The outer arm of a work lamp links the elbow casting to the lamp head. The head must roll about it, yet not slide along it or come off.

Lengths are from the end face of the elbow casting's neck:

- The casting is steel and has a socket 7 mm across and 10.5 mm deep.
- The head's two clamp plates grip a 7 mm diameter from 261.5 to 273.5 mm.
- Beyond them a window is open to 282.5 mm, with room for something standing up to 6.5 mm from the axis. The plates have a stop there that can limit the roll.
- Play of the head along the arm: at most 0.5 mm.
- The elbow slips at 3.3 N m, which is the greatest bending. Rolling takes about 0.7 N m.
- 2,000 lamps a year, one each.

Stock 8 mm S355 rod does the job with both ends turned down. The weakest section is the 6.9 mm spigot at the casting's face: 32 × 3,300 / (π × 6.9³) = 102 MPa.

The spigot is 10 mm long, with a chamfered end. It leaves 0.05 mm all round in the socket for silver braze.

At the other end the rod drops to 7 mm at 261.3 mm. That shoulder stops the head sliding towards the elbow, with 0.2 mm of play. A 2 mm cross hole at 274.6 mm takes a spring pin, which sits 0.1 mm beyond the plates' grip and keeps the head on. Total play is 0.3 mm. The same pin can meet the stop in the window, so the roll needs no further piece. The rod ends at 277 mm, inside the window.

CAD program (CadQuery, mm):

```python
"""Forearm."""

import cadquery as cq

FOREARM_L = 313
NECK_L = 20
ROD_D = 8
SPIGOT_D = 6.9
SPIGOT_L = 10
ROD_SHORT = 16  # the rod ends this far before the wrist pivot
STUB_D, END_PLAY = 7, 0.2  # the rod is turned down where the wrist plates grip it; its shoulder stops the head sliding up the rod
PIN_D = 2
PIN_AT = 18.4
WRIST_L = 31.5
ROD_L = FOREARM_L - NECK_L - ROD_SHORT
STUB_L = WRIST_L + END_PLAY - ROD_SHORT
PIN_Z = FOREARM_L - NECK_L - PIN_AT

rod = (
    cq.Workplane("XY")
    .circle(SPIGOT_D / 2)
    .extrude(-SPIGOT_L)
    .faces("<Z")
    .chamfer(0.5)
    .faces(">Z")
    .workplane()
    .circle(ROD_D / 2)
    .extrude(ROD_L - STUB_L)
    .faces(">Z")
    .workplane()
    .circle(STUB_D / 2)
    .extrude(STUB_L)
)
pin_hole = (
    cq.Workplane("XZ")
    .center(0, PIN_Z)
    .circle(PIN_D / 2)
    .extrude(ROD_D, both=True)
)

result = rod.cut(pin_hole)
```
